A gripper's front has an open pocket, 33 by 11.6 mm, over its moving wedge. It needs a lid against chips and dust. Positions are from the gripper's axis, x along the finger travel.

- Seat in the aluminium body: 43.5 mm in diameter, 1.3 mm deep. Nothing may stand above it.
- Two fingers pass through, each 10 mm wide, their inner ends at x ±11 when closed. They move 6 mm outward. A lower step of each finger runs on 5.5 mm toward the axis, its top 0.4 mm below the seat's floor.
- The wedge rises to 0.44 mm below the seat's floor.
- Fixing: M3 countersunk screws, ISO 7046, at (-12, 12) and (12, -12). Their heads are 5.5 mm across and up to 1.65 mm deep; the threads have a 4.2 mm countersunk mouth.
- During assembly it backs the wedge while the piston is bolted on from behind.
- Handled often at overhaul, wiped clean, no paint. Yearly need: 2,000.

A flat lid at 2,000 a year does not pay for a press tool, so it is laser cut from stainless 304 sheet, countersunk in a jig and tumbled. Stainless needs no coating that cleaning could wear off.

The sheet is 1.2 mm thick and lies about 0.1 mm below the body's face. At 43 mm across it has 0.25 mm of gap all round.

Two notches, 10.5 mm wide, let the fingers through. They begin at x ±10.4, so a closing finger stops 0.6 mm short of the cut edge. They are open to the outside, which leaves the fingers free to travel. An open finger uncovers 6.6 mm of its notch. Its step lies under all but the first 1.1 mm of that, so large chips stay out, but fine chips and dust can still reach the wedge, which must be cleaned and greased again at overhaul.

The screw heads are deeper than the sheet. The countersinks are 6.3 mm wide and break through into 4.2 mm holes, so the tip of each head's cone passes on into the countersunk mouth of its thread. Their width lays a head 1.65 mm deep flush with the lid. In countersinks of 5.8 mm that head would stand 0.25 mm above the lid, and about 0.15 mm above the body's face.

CAD program (build123d, mm):

```python
"""Cover."""

from math import cos, radians, sin
from build123d import *

edge = 0.3  # radius in the notches' corners
finger_x = 11
finger_l = 24
neck_w = 10
cover_seat_d = 43.5
cover_t = 1.21
cover_gap = 0.25
notch_gap = 0.6  # a closing finger stops short of the laser-cut notch
screw_circle, screw_angle = 34, 135
screw_sink_d = 6.3  # lays a head 1.65 deep flush with the lid
screw_hole = 4.2
screw_places = [(s * screw_circle / 2 * cos(radians(screw_angle)), s * screw_circle / 2 * sin(radians(screw_angle))) for s in (1, -1)]

with BuildPart() as cover:
    with BuildSketch():
        Circle(cover_seat_d / 2 - cover_gap)
        with PolarLocations(finger_x - notch_gap, 2):
            RectangleRounded(finger_l, neck_w + 2 * cover_gap, edge, align=(Align.MIN, Align.CENTER), mode=Mode.SUBTRACT)
    extrude(amount=cover_t)
    with Locations(*[(x, y, cover_t) for x, y in screw_places]):
        CounterSinkHole(screw_hole / 2, screw_sink_d / 2, counter_sink_angle=90)

result = cover.part
```
